- Carries the end stop of a bench-top commutator roundness tester. The armature's shaft lies in a V and turns against the head of a stop rod, which this part holds.
- Datum: the V blade's outer face, and the axis of an 8 mm shaft lying in the V.
- Blade: steel, 6 mm thick, 26 mm wide, flat down to about 19 mm below the axis. The V and its relief take its middle down to 10 mm below. It may be drilled, but nothing may stand out of its inner face.
- Rod: 10 mm diameter on the axis, 87 mm long, head 18 x 3 mm. The head's front must reach from the blade to 60 mm out and lock anywhere by hand.
- Lock: ball knob, 20 mm, M5 x 8 stud, worked from the front.
- Load: 150 N on the knob.
- Copper dust, workshop air.
- 60 a year.

The rod needs 60 mm of travel and a firm guide beyond it, so the part is an L: a low arm with a post at its end, milled from 6061-T6.

- The post starts 63 mm from the blade: 60 mm of travel plus the 3 mm head. Its 10 mm bore guides the rod over 14 mm.
- The arm's top lies 10 mm below the axis. That is just under the V's relief, and 1 mm under the rod's 18 mm head.
- The arm is 20 x 9 mm. With 150 N on the knob, 70 mm out, it sees 150 x 70 / 270 mm³ = 39 MPa, far below the alloy's yield of about 240.
- The post's front wall is 5 mm thick, which gives the knob's M5 stud six turns of thread.
- Two M3 threads in the arm's end take countersunk screws from inside the blade, so its inner face stays flush.

The model, in build123d:

```python
"""Stop bar."""

import math
from build123d import *

X = Vector(1, 0, 0)
Y = Vector(0, 1, 0)
LEFT, RIGHT = -1, 1
SIDES = (LEFT, RIGHT)
DRILL_POINT = 140
CARRIAGE_X = {LEFT: -71, RIGHT: 64}
CARRIAGE_W = 40
V_FACE_X = {side: CARRIAGE_X[side] - side * CARRIAGE_W / 2 for side in SIDES}
V_BLADE_T = 6
BAR_L, BAR_W, BAR_Z, BAR_POST_L, BAR_POST_TOP = 77, 20, (-19, -10), 14, 8
BAR_SCREW_Y, BAR_THREAD_L = 5, 7
ROD_D = 10
BAR_X = V_FACE_X[RIGHT] + V_BLADE_T
BALL_X = BAR_X + BAR_L - BAR_POST_L / 2
PITCH = {3: 0.5, 4: 0.7, 5: 0.8, 6: 1, 8: 1.25, 16: 2}
ON_BASE = (Align.CENTER, Align.CENTER, Align.MIN)


def facing(point, way, across=None):
    """The place at point whose z is way and whose x is across."""
    return Plane(origin=point, x_dir=across, z_dir=way).location


def both_ways(size):
    return (-size / 2, size / 2)


def outline(plane, points):
    with BuildSketch(plane, mode=Mode.PRIVATE) as sketch:
        Polygon(*points, align=None)
    return sketch.sketch


def prism(plane, points, span, mode=Mode.ADD):
    """Extrudes an outline between two offsets of its plane."""
    extrude(outline(plane.offset(min(span)), points), abs(span[1] - span[0]), dir=plane.z_dir, mode=mode)


def boss(point, way, diameter, length, mode=Mode.ADD):
    with Locations(facing(point, way)):
        Cylinder(diameter / 2, length, align=ON_BASE, mode=mode)


def bore(point, way, diameter, depth):
    boss(point, way, diameter, depth, Mode.SUBTRACT)


def drilled(point, way, diameter, depth):
    """A blind hole that ends in the drill's point."""
    bore(point, way, diameter, depth)
    with Locations(facing(Vector(point) + way * depth, way)):
        Cone(diameter / 2, 0, diameter / 2 / math.tan(math.radians(DRILL_POINT / 2)), align=ON_BASE, mode=Mode.SUBTRACT)


def core_hole(thread):
    return round(thread - PITCH[thread] + 0.01, 1)


def tapped(point, way, thread, depth):
    """A blind thread, with its core hole three pitches deeper."""
    drilled(point, way, core_hole(thread), depth + 3 * PITCH[thread])
    bore(point, way, thread, depth)


def countersink(point, way, diameter):
    with Locations(facing(point, way)):
        Cone(diameter / 2, 0, diameter / 2, align=ON_BASE, mode=Mode.SUBTRACT)


def rim(builder, axis, end):
    """The outer edges of the first (0) or last (-1) face along an axis."""
    return builder.faces().filter_by(axis).sort_by(axis)[end].outer_wire().edges()


post = BAR_L - BAR_POST_L
with BuildPart() as bar:
    prism(Plane.XZ, [(0, BAR_Z[0]), (BAR_L, BAR_Z[0]), (BAR_L, BAR_POST_TOP), (post, BAR_POST_TOP), (post, BAR_Z[1]), (0, BAR_Z[1])], both_ways(BAR_W))
    chamfer(rim(bar, Axis.Z, -1), 0.5)
    bore((post, 0, 0), X, ROD_D, BAR_POST_L)
    countersink((BAR_L, 0, 0), -X, ROD_D + 1)
    bore((BALL_X - BAR_X, 0, 0), -Y, 5, BAR_W / 2)
    for y in both_ways(2 * BAR_SCREW_Y):
        tapped((0, y, sum(BAR_Z) / 2), X, 3, BAR_THREAD_L)

result = bar.part
```
